- Needed: 40,000 a year, two per kit, for the hollow head of a small wooden figure.
- The piece is a side wall of the head. It holds front and back plates apart and supports the head top.
- The plates' inner faces are 22.8 mm apart. Each has an upright slot, 8.9 × 2.4 mm, whose centre is 10 mm below the underside of the head top. The plates are 2.5 mm thick. Sheet varies from 2.3 to 2.7 mm, so each batch is measured and the slots are cut 0.1 mm narrower than its thickness.
- Motor leads pass beneath the wall; their upper side is 21.3 mm below the head top.
- A hand on the head may press this wall down with 25 N.
- Pupils fit it by hand without glue, and it lives indoors.

A plain rectangle is enough, laser-cut from 2.5 mm plywood. It measures 22.8 mm between the plates and 20 mm in height. Its top edge meets the head top, and its lower edge stays 1.3 mm above the leads.

One tab on each upright edge, at mid height, enters the plate's slot. The tab is 9 × 2.5 mm, so it is 0.1 mm oversize both ways. Two L-shaped slits, 0.2 mm wide, turn its outer flanks into springs that take up the excess length, and it holds without glue.

The load splits between two tabs. If only the tongue between the slits carried it, 12.5 N over 3.85 × 2.5 mm would give 1.3 MPa in shear. Bending asks more: at the tongue's tip, 4.8 mm from the slits' inner ends, the same force gives 12.5 × 4.8 / (2.5 × 3.85² / 6) = 9.7 MPa, still well below the 30 MPa or so at which plywood breaks. The piece is the same either way up and either way round, so it cannot be fitted wrongly.

CAD program (FreeCAD, mm):

```python
"""Cheek: x runs from plate to plate and y up; the origin is the middle of the piece, 10 mm below the head top."""

import FreeCAD as App
import Part
from FreeCAD import Vector

PLY = 2.5
SLIT = 0.2
SLIT_DEPTH = 2.3  # into the plate, from the tab's root
SLIT_PITCH = 0.45  # between a tab's two slits, as a share of its length
CHEEK_TAB = 9
GEARBOX_W = 22.5
MOTOR_PLAY = 0.3  # the plates shut the TT gearmotor in, and take its torque
TORSO_ROOM = GEARBOX_W + MOTOR_PLAY  # between front and back plate
CHEEK_H = 20


def tab(length):
    """A tab that stands along +y on an edge through the origin."""
    return Part.makeBox(length, PLY, PLY, Vector(-length / 2, 0, -PLY / 2))


def slits(length):
    """Two L-shaped cuts that make springs of a tab's flanks."""
    corner = Vector(SLIT_PITCH * length / 2 - SLIT / 2, -SLIT_DEPTH, -PLY / 2)
    slit = Part.makeBox(SLIT, SLIT_DEPTH + PLY, PLY, corner)
    slit = slit.fuse(Part.makeBox((1 - SLIT_PITCH) * length / 2, SLIT, PLY, corner)).removeSplitter()
    return slit.fuse(slit.mirror(Vector(0, 0, 0), Vector(1, 0, 0)))


def both_edges(width, heights):
    """Places for tabs on the right and left edge of a plate."""
    return [
        App.Placement(Vector(side * width / 2, height, 0), App.Rotation(Vector(0, 0, 1), -90 * side))
        for side in (1, -1)
        for height in heights
    ]


cheek = Part.makeBox(TORSO_ROOM, CHEEK_H, PLY, Vector(-TORSO_ROOM / 2, -CHEEK_H / 2, -PLY / 2))
for place in both_edges(TORSO_ROOM, [0]):
    cheek = cheek.fuse(tab(CHEEK_TAB).transformed(place.toMatrix())).removeSplitter()
    cheek = cheek.cut(slits(CHEEK_TAB).transformed(place.toMatrix()))

result = cheek.removeSplitter()
Part.show(result)
```
